Closes the wiring case in the side of a painting robot's forearm. Fitters open it to unplug the wrist motors.
- Datum: the wrist's bending axis, with x toward the tool, on the flat joint face.
- Opening: from x −192 to +32 mm. It reaches 31 mm above and below the centreline at the rear, and ends in a 32 mm radius about the datum.
- Seven M4 threads: (−205, 0), (−160, ±36), (−75, ±36) and (21, ±31).
- A flat rubber gasket, 1 mm thick, is squeezed to 0.8 mm under the cover.
- Wires and a grommet inside come within 0.5 mm of the joint face.
- The wires feed the wrist motors at 200 V. The forearm is earthed, and the cover must be earthed to it.
- Outside: paint mist and wiping down. The forearm is lifted by the robot, so mass counts.
- Quantity: 800 a year.

With wires 0.5 mm below the joint face, nothing may dip into the case. A plain flat plate is enough, and it needs no tooling beyond a laser program.

I use 3 mm 5052 aluminium, tumbled and painted. Painted all over and laid on rubber, the plate would have no sure earth above the 200 V wires. So an 8 mm circle round each hole on the outside is masked from paint, and the screws go in dry, with no thread locker: their heads bear on bare metal and earth the plate to the forearm. The screws are up to about 96 mm apart, and between them the plate alone presses the gasket. Stiffness goes with the cube of thickness, so 3 mm is eight times as stiff as 1.5 mm. In steel it would weigh nearly three times as much.

The outline follows the opening and stays outside the screws. It has a 43 mm radius round the wrist axis, 11 mm beyond the opening, and is 84 to 88 mm high along the middle. It narrows toward the single rear screw. The holes are 4.5 mm for M4, and the ones beside the nose have about 3 mm of plate outside them. All corners are round, so a cloth doesn't snag.

The part in build123d (millimetres):

```python
"""Wire cover. The wrist's bending axis is at x = 615; z = 0 is the side on the gasket, 0.8 mm outside the joint face, and z points outward."""

from math import asin, atan2, copysign, cos, dist, pi, sin
from types import SimpleNamespace
from build123d import *

def both_sides(points):
    return [(u, side * v) for u, v in points for side in (1, -1)]


FOREARM = 615
J5_AT = (FOREARM, 0)
CLEAR = {3: 3.4, 4: 4.5, 5: 5.5, 6: 6.6, 8: 9, 10: 11, 14: 15.5}
WIRE_COVER_T = 3
WIRE_COVER = [(415, -22, 12), (450, -22, 20), (560, -24, 20), (*J5_AT, 43), (560, 24, 20), (450, 22, 20), (415, 22, 12)]
WIRE_COVER_SCREWS = both_sides([(455, 36), (540, 36), (636, 31)]) + [(410, 0)]


def spot(way, at, point=(0, 0)):
    u, v = point
    return {"x": Vector(at, u, v), "y": Vector(u, at, v), "z": Vector(u, v, at)}[way[-1]]


def sign(way):
    return -1 if way[0] == "-" else 1


def seat(way, at, point=(0, 0), turn=0):
    """A place on the face that looks this way, with z along the face's normal."""
    return Location(Plane(spot(way, at, point), spot(way, 0, (1, 0)), spot(way, sign(way)))) * Rot(0, 0, turn)


def arcs(outline, inset=0):
    """Start, middle, end, centre and signed radius of each arc of an outline."""
    rings = [(u, v, r - inset) for u, v, r in outline]
    ways = [atan2(b[1] - a[1], b[0] - a[0]) - asin((b[2] - a[2]) / dist(a[:2], b[:2])) for a, b in zip(rings, rings[1:] + rings[:1])]
    found = []
    for k, (u, v, r) in enumerate(rings):
        sweep_angle = (ways[k] - ways[k - 1]) % copysign(2 * pi, r)
        found.append((*((u + r * sin(ways[k - 1] + f * sweep_angle), v - r * cos(ways[k - 1] + f * sweep_angle)) for f in (0, 0.5, 1)), (u, v), r))
    return found


def rim(axis, at, outline, inset=0):
    if len(outline) == 1:
        return Wire.make_circle(outline[0][2] - inset, Plane(seat(axis, at, outline[0][:2])))
    bends = [[spot(axis, at, p) for p in arc[:3]] for arc in arcs(outline, inset)]
    return Wire([e for a, b in zip(bends, bends[1:] + bends[:1]) for e in (Edge.make_three_point_arc(*a), Edge.make_line(a[2], b[0]))])


FEATURES = []


def note(kind, **sizes):
    FEATURES.append(SimpleNamespace(kind=kind, **sizes))


def blank(outline, thick, holes=(), windows=()):
    """A flat cut from sheet; holes: (diameter, points)."""
    with BuildSketch() as flat:
        add(Face(rim("z", 0, outline)))
        for window in windows:
            add(Face(rim("z", 0, window)), mode=Mode.SUBTRACT)
        for d, points in holes:
            with Locations(*points):
                Circle(d / 2, mode=Mode.SUBTRACT)
    extrude(flat.sketch, thick, dir=(0, 0, 1))
    note("blank", outline=outline, thick=thick, holes=holes, windows=windows)


with BuildPart() as cover:
    # An 8 mm circle round each hole on the outside is masked from paint; the screws go in dry and earth the plate.
    blank(WIRE_COVER, WIRE_COVER_T, [(CLEAR[4], WIRE_COVER_SCREWS)])

result = cover.part
```
